Two of these stand either side of a tilting jaw and carry its pivot shaft, in a clean-room aiming head; the yearly need is 120, and one design should serve left and right. From the middle of the foot (x forward), the slide below sends up M6 screws at x = 0 and ±146, reaching 14.6 mm in, and a top plate at z = 146 sends down M5 screws at the same x, 8.8 mm deep. The shaft's axis is at x = 155.6, z = 121: a 12.96 mm journal with a 16 mm shoulder that must seat 1 mm inside the inner face. A 5 mm wide groove in the journal at mid-thickness lets an M5 set screw keep the shaft from turning. Each side carries 750 N downwards, 1.1 kN at overload. Slide and top plate are 12.7 mm class plate, and the housing is 343 mm long.

A flat plate on edge is stiff in the direction of the load, so I mill the wall from 12.7 mm 6061-T6 plate, 342.9 x 146 mm, and anodise it.

The shaft hole is 13 mm, with a 16.5 mm mouth 1 mm deep on both faces. Only the inner mouth seats a shoulder; the second makes the wall fit either side. Less the groove, the journal bears on 5.7 mm: 750/(13 x 5.7) = 10 MPa.

The set screw comes from the front end, where a key can reach it, through an M5 thread along the wall's middle. The hole is 15.85 mm from that end, which leaves 9.35 mm of metal; the countersink takes 1 mm of it, and the thread has 8.35 mm.

Edge threads are drilled in a jig: M5 11 mm deep at the top and M6 17 mm deep at the foot, both at least two diameters and deeper than their screws reach.

CAD program (build123d, mm):

```python
"""Side wall."""

from build123d import *

PLATE = 12.7  # thickness of the wall
M5 = 5
M6 = 6
HOUSE_L = 342.9
WALL_H = 146
WALL_XS = (-146, 0, 146)
WALL_TOP_THREAD = 11
WALL_FOOT_THREAD = 17
PIVOT_X = 155.6
PIVOT_Z = 121
PIVOT_MOUTH = 16.5
SET_MOUTH = 7
JOURNAL_D, MOUTH_DEPTH = 13, 1  # the shaft's ends are turned down, and its shoulders seat in the mouths of the walls' holes
ON_FLOOR = (Align.CENTER, Align.CENTER, Align.MIN)


def facing(origin, outward):
    return Plane(origin, z_dir=outward).location


with BuildPart() as wall:
    Box(HOUSE_L, PLATE, WALL_H, align=ON_FLOOR)
    with Locations(*[facing((PIVOT_X, s * PLATE / 2, PIVOT_Z), (0, s, 0)) for s in (-1, 1)]):
        CounterBoreHole(JOURNAL_D / 2, PIVOT_MOUTH / 2, MOUTH_DEPTH)
    with Locations(facing((HOUSE_L / 2, 0, PIVOT_Z), (1, 0, 0))):
        CounterSinkHole(M5 / 2, SET_MOUTH / 2, HOUSE_L / 2 - PIVOT_X, 90)
    with Locations(*[(x, 0, WALL_H) for x in WALL_XS]):
        Hole(M5 / 2, WALL_TOP_THREAD)
    with Locations(*[facing((x, 0, 0), (0, 0, -1)) for x in WALL_XS]):
        Hole(M6 / 2, WALL_FOOT_THREAD)

result = wall.part
```
